Behind a robot's tool flange this part carries a force sensor and a circuit board, and joins them to the last wrist; it sees splashes (IP54) and up to 23 N m, and 2,500 are made a year. Measured from the tool face, the moving Ø63 flange ends at 13 mm, its Ø22 neck runs on to the sensor, and a foam ring Ø55/Ø49, 2 mm thick, must be squeezed to 1.4 mm behind it. The Ø51.96 sensor disc lies from 18.5 to 22.5 mm, with eight M2.5 fixings every 45° and two Ø3 dowels (22.5°, 157.5°) on Ø45. The wrist's Ø53.96 spigot ends at 42.75 mm and has eight radial M2.5 threads 3 mm further on, one 3° out of step, under a 6.35 mm sealing band. An M8 × 1 socket with 4.5 mm of thread sits at 30 mm, at 0°.

Nearly every surface is round about one axis, so the housing is turned from 6061 tube and then drilled and tapped.

It starts 13.5 mm from the tool face, which leaves the flange 0.5 mm to move. A recess 0.9 mm deep holds the foam ring, and the two together give it 1.4 mm. Behind it a ledge with a Ø39 opening clears the flange's neck and carries the sensor; its threads and dowel holes go right through.

The Ø52 bore takes sensor and board from the wrist side. The outside is Ø63, flush with the flange. At the socket a flat seat leaves 4.5 mm of wall, just the length of its thread. A small M2.5 port beside it serves a leak test and is then shut by a screw.

At the wrist end a rim 2.3 mm thick slips over the spigot. At 23 N m of twist each of its eight countersunk screws carries 106 N. The rim is stepped down to Ø58.6 so that the band lies in a groove. Countersinks that widened to Ø7.2 above the rim would bite eight nicks, 0.6 mm deep, into the groove's shoulder, where the band must keep splashes out. They therefore widen no further than Ø5.3, the size of the cutter to use: that still sinks the heads and clears the shoulder by 0.3 mm.

CAD program (build123d, mm):

```python
"""Tool housing."""

import math
from functools import cache
from build123d import *

TOOL_OFFSET = 92.1
TIGHT = 0.02
SUNK_HEAD = {2.5: 4.7, 3: 5.6, 4: 7.5}  # DIN 965
SEAM_GAP, SEAM_SINK = 0.4, 0.25  # running gap under the band; countersunk heads lie this far under the rim
SEAM_KEY = 3  # degrees by which one screw of a seam is out of step, so that the seam fits one way only


class SMALL:
    """The small size of joint, as far as its seam needs it."""

    nose, band = 43, 6.35
    rim, socket, screws, seam_m = 58.6, 54, 8, 2.5
    face = -nose - band  # of the output flange
    lip = band - SEAM_GAP  # length of a port's rim


TOOL_D = 63
TOOL_FLANGE, TOOL_GAP, TOOL_LEDGE = 13, 0.5, 5
TOOL_LENGTH, TOOL_BORE, TOOL_LEDGE_D = TOOL_OFFSET + SMALL.face, 52, 39
SENSOR_Z = TOOL_FLANGE + TOOL_GAP + TOOL_LEDGE
SENSOR_PCD = 45
TOOL_POST_ANGLES = (45, 135, 225, 315)
SENSOR_PIN_D = 3
SENSOR_RIM_PINS = (22.5, 157.5)
TOOL_SEAL_D = 55
TOOL_SEAL_DEPTH = 0.9
SOCKET_Z = 30
SOCKET_R = 30.5
SOCKET_SEAT_D = 12
TEST_PORT_Z = 39
TEST_PORT_SEAT_D = 5
DOWN = (Align.CENTER, Align.CENTER, Align.MAX)


def polar(r, degrees, *z):
    return (r * math.cos(math.radians(degrees)), r * math.sin(math.radians(degrees)), *z)


def around(n, start=0):
    return [start + 360 * k / n for k in range(n)]


def corners(points):
    """A closed outline as (point, arc centre or None). A third number breaks a corner: a chamfer, or a radius if negative."""
    out = []
    for before, (x, y, *size), after in zip(points[-1:] + points[:-1], points, points[1:] + points[:1]):
        if not size:
            out.append(((x, y), None))
            continue
        p = Vector(x, y)
        a, b = (Vector(*before[:2]) - p).normalized(), (Vector(*after[:2]) - p).normalized()
        half = math.acos(a.dot(b)) / 2
        leg = size[0] if size[0] > 0 else -size[0] / math.tan(half)
        centre = None if size[0] > 0 else tuple(p + (a + b).normalized() * (leg / math.cos(half)))[:2]
        out += [(tuple(p + a * leg)[:2], None), (tuple(p + b * leg)[:2], centre)]
    return out


def outline(points, plane=Plane.XY):
    """The face inside such an outline."""
    path, edges = corners(points), []
    for (a, _), (b, centre) in zip(path[-1:] + path[:-1], path):
        a, b = Vector(a), Vector(b)
        if centre:
            c = Vector(centre)
            edges.append(Edge.make_three_point_arc(a, c + ((a + b) / 2 - c).normalized() * (a - c).length, b))
        else:
            edges.append(Edge.make_line(a, b))
    face = Face(Wire(edges))
    return plane * (face if face.normal_at().Z > 0 else -face)


def section(points):
    """A half section of (radius, z) points, to be revolved about z."""
    return outline(points, Plane.XZ)


def turned(points):
    with BuildPart() as piece:
        revolve(section(points), Axis.Z)
    return piece.part


def on_circle(pcd, angles, z=0):
    return [Pos(*polar(pcd / 2, a, z)) for a in angles]


def radial(r, angles, z):
    """Places on a cylinder, each with its z pointing outward."""
    return [Rot(0, 0, a) * Pos(r, 0, z) * Rot(0, 90, 0) for a in angles]


def drill(places, d, depth, above=0):
    """Holes that go down from each place, in the part being built."""
    with Locations([place * Pos(0, 0, above) for place in places]):
        Cylinder(d / 2, depth + above, align=DOWN, mode=Mode.SUBTRACT)


def seam_angles(j):
    first, *others = around(j.screws, 180 / j.screws)
    return [first + SEAM_KEY, *others]


def seam_heads(j):
    return radial(j.rim / 2 - SEAM_SINK, seam_angles(j), j.lip / 2)


def rim_holes(j, at):
    head, hole = SUNK_HEAD[j.seam_m] / 2, j.seam_m / 2 + 0.1
    full = SEAM_SINK + 0.05  # the cutter reaches its full width just above the rim, and so clears the shoulder under the band
    sunk = turned([(0, 1.25), (head + full, 1.25), (head + full, full), (hole, hole - head), (hole, (j.socket - j.rim) / 2 - 0.3), (0, (j.socket - j.rim) / 2 - 0.3)])
    return [at * place * sunk for place in seam_heads(j)]


def rim_section(j, z):
    """From the shoulder under the band, over the rim, to the floor of the socket."""
    return [(j.rim / 2, z), (j.rim / 2, z + j.lip, 0.3), (j.socket / 2, z + j.lip, 0.4), (j.socket / 2, z)]


def tool_housing_section():
    low = TOOL_FLANGE + TOOL_GAP
    return [(TOOL_LEDGE_D / 2, low + TOOL_SEAL_DEPTH), (TOOL_SEAL_D / 2 + 0.2, low + TOOL_SEAL_DEPTH), (TOOL_SEAL_D / 2 + 0.2, low), (TOOL_D / 2, low, 0.4), (TOOL_D / 2, TOOL_LENGTH, 0.5),
            *rim_section(SMALL, TOOL_LENGTH), (TOOL_BORE / 2, TOOL_LENGTH), (TOOL_BORE / 2, SENSOR_Z), (TOOL_LEDGE_D / 2, SENSOR_Z, 0.3)]


SENSOR_SCREWS = around(4)
SOCKET_PLACE, TEST_PORT = (radial(SOCKET_R, [0], z)[0] for z in (SOCKET_Z, TEST_PORT_Z))


@cache
def make_tool_housing():
    with BuildPart() as housing:
        revolve(section(tool_housing_section()), Axis.Z)
        drill(on_circle(SENSOR_PCD, SENSOR_SCREWS + list(TOOL_POST_ANGLES), SENSOR_Z), 2.5, TOOL_LEDGE)
        drill(on_circle(SENSOR_PCD, SENSOR_RIM_PINS, SENSOR_Z), SENSOR_PIN_D - TIGHT, TOOL_LEDGE)
        drill([SOCKET_PLACE], SOCKET_SEAT_D, 0, above=3)
        drill([SOCKET_PLACE], 8, 6)
        drill([TEST_PORT], TEST_PORT_SEAT_D, 0, above=3)  # for the leak test; a screw shuts it
        drill([TEST_PORT], 2.5, 6)
        add(rim_holes(SMALL, Pos(0, 0, TOOL_LENGTH)), mode=Mode.SUBTRACT)
    return housing.part


result = make_tool_housing()
```
